- Connects the right front leg of a walking toy to the rear one, and makes it rock.
- The two leg pins are 48.8 mm apart.
- **Pins (ABS):** 4 mm across. Measured out from the toy's middle plane, each runs from a washer face at 26.95 to a shoulder at 29.55. The washers are 6 mm.
- Within 5 mm of either pin, the legs leave room only out to 29.5.
- **Load:** push and pull of about 9 N when a leg is held at mid-stroke, reversing 82 times a minute. The link turns 32 degrees on the front pin.
- It lies in full view on the flank, and should look like a jointed arm, bent upward.
- Greased once, then never again.
- 100,000 a year.

Both pins are ABS, so the link is acetal, which slides well on it. It is a flat piece from a two-plate mould.

- The arms are 2.3 mm thick. Between washer and shoulder there is 2.6 mm, so the screws can be tight and the link still free.
- The eyes are 6.6 mm across with 4.3 mm bores.
- For the look of a jointed arm, it bends at a false elbow, 14.2 mm above the line between the pins. That costs bending: beside the elbow, 9 N × 10.2 mm on a section of 4.7 x 2.3 mm with bevelled edges gives about 14 MPa, which acetal bears easily.
- The elbow is a 10.6 mm disc with a screw slot, and a round sleeve covers the start of the front arm. Both are cored from behind, so they don't sink.
- The thick parts stay away from the pins, where the legs pass over.

The part in CadQuery (millimetres):

```python
"""Right link. Z = 0 is the toy's middle plane, and outward is -Z: the link is drawn as a left one, then mirrored."""

import math
import cadquery as cq

CORE_DRAFT = 0.6  # degrees, on the eyes' rims and the elbow's core; the bores are straight
RUN = 0.25
CRANK, THROW, CRANK_ANGLE = (63.4, 48.3), 3.6, 192
SLOT = (71.5, 63.6)
HIP = (115.6, 44.7)
LEG_WALL = 1.3
HORN = (11.6, 14)
FRONT_LINK_PIN, REAR_LINK_PIN, LINK_PIN_D = (6, -6.6), (-4.9, 15.6), 4
LINK_BACK, LINK_T, LINK_EYE_D = 27.1, 2.3, 6.6
LINK_APEX, LINK_APEX_D, LINK_APEX_FACE, LINK_W, LINK_SLEEVE_W, LINK_SLEEVE_L = (93.7, 68.4), 10.6, 32.7, 4.7, 6.9, 14.2


def polar(centre, radius, angle):
    return centre[0] + radius * math.cos(math.radians(angle)), centre[1] + radius * math.sin(math.radians(angle))


def heading(a, b):
    return math.degrees(math.atan2(b[1] - a[1], b[0] - a[0]))


def carried(point, origin, angle=0):
    """Where a point of a piece lies when the piece stands at origin, turned by angle."""
    return polar(origin, math.hypot(*point), heading((0, 0), point) + angle)


def slope(angle):
    return math.tan(math.radians(angle))


def front_leg_pose(crank_angle):
    """The crank pin's place, and how far the leg is turned while its peg stays in the slot."""
    pin = polar(CRANK, THROW, crank_angle)
    return pin, math.degrees(math.acos((SLOT[0] - pin[0]) / math.hypot(*HORN))) - heading((0, 0), HORN)


LINK_FRONT = carried(FRONT_LINK_PIN, *front_leg_pose(CRANK_ANGLE))
LINK_REAR = carried(REAR_LINK_PIN, HIP)
LINK_L = math.dist(LINK_FRONT, LINK_REAR)


def post(at, d, root, tip, draft=CORE_DRAFT):
    """A round post or core pin of diameter d at its tip, which thickens toward its root."""
    long = tip - root
    return cq.Solid.makeCone(d / 2 + long * slope(draft), d / 2, long, cq.Vector(*at, root))


def arm(a, b, radius, *levels):
    """A solid through the slot from a to b at several levels: (z, inset) each."""
    x, y = (a[0] + b[0]) / 2, (a[1] + b[1]) / 2
    slots = [
        cq.Workplane("XY", origin=(x, y, z)).slot2D(math.dist(a, b) + 2 * (radius - by), 2 * (radius - by), heading(a, b)).val()
        for z, by in levels
    ]
    return cq.Solid.makeLoft(slots, True)


def limb(start, end, profile, back, sunk):
    """A round limb from start toward end. profile: (distance, radius) pairs; its axis lies sunk behind the link's back."""
    plane = cq.Plane(origin=(*start, back - sunk), xDir=(end[0] - start[0], end[1] - start[1], 0), normal=(0, 0, 1))
    return cq.Workplane(plane).polyline(profile).close().revolve(360, (0, 0, 0), (1, 0, 0))


def make_left_link():
    """The origin is the front eye, and the rear eye lies along X."""
    apex = polar((0, 0), math.dist(LINK_FRONT, LINK_APEX), heading(LINK_FRONT, LINK_APEX) - heading(LINK_FRONT, LINK_REAR))
    eyes, back, r = [(0, 0), (LINK_L, 0)], LINK_BACK, LINK_APEX_D / 2
    rear_way = heading(apex, eyes[1])
    bead = polar(apex, LINK_W / 2 - 0.8, rear_way + 90)

    front_arm, rear_arm = [
        arm(eye, apex, LINK_W / 2, (back, 0), (back + LINK_T - 0.9, 0.05), (back + LINK_T, 1)) for eye in eyes
    ]
    link = cq.Workplane(obj=front_arm).union(rear_arm)

    # eyes
    for eye in eyes:
        link = link.union(post(eye, LINK_EYE_D, back, back + LINK_T))

    # sleeve
    sleeve = limb(
        apex,
        eyes[0],
        [
            (0, 0),
            (0, LINK_SLEEVE_W / 2 + 0.1),
            (LINK_SLEEVE_L - 0.3, LINK_SLEEVE_W / 2 + 0.1),
            (LINK_SLEEVE_L, LINK_SLEEVE_W / 2 - 0.3),
            (LINK_SLEEVE_L, 0),
        ],
        back,
        0.2,
    )
    beyond = cq.Workplane("XY", origin=(0, 0, back)).box(400, 300, 100, centered=(True, True, False))
    link = link.union(sleeve.intersect(beyond))

    # bead on the rear arm
    link = link.union(
        arm(bead, polar(bead, 13, rear_way), 0.65, (back + 0.5, 0), (back + LINK_T + 0.2, 0.05), (back + LINK_T + 0.5, 0.35))
    )

    # false joint
    joint = (
        cq.Workplane("XZ", origin=(*apex, 0))
        .polyline([(0, back), (r + 0.1, back), (r, LINK_APEX_FACE - 1), (r - 1, LINK_APEX_FACE), (0, LINK_APEX_FACE)])
        .close()
        .revolve(360, (0, 0, 0), (0, 1, 0))
    )
    link = link.union(joint)

    # cored out
    link = link.cut(arm(apex, polar(apex, LINK_SLEEVE_L - 3, heading(apex, eyes[0])), 1.4, (back - 1, 0), (back + 1.6, 0.1)))
    link = link.cut(post(apex, LINK_APEX_D - 2 * LEG_WALL, back - 1, LINK_APEX_FACE - 1.7))
    bores = cq.Workplane("XY", origin=(0, 0, back - 1)).pushPoints(eyes).circle((LINK_PIN_D + RUN + 0.05) / 2).extrude(4)
    link = link.cut(bores)

    # screwdriver slot
    half = (5.2 - 1.3) / 2
    return link.cut(
        arm(polar(apex, half, 178), polar(apex, half, -2), 1.3 / 2, (LINK_APEX_FACE - 0.6, 0.6 * slope(25)), (LINK_APEX_FACE, 0))
    )


result = make_left_link().mirror("XY")
```
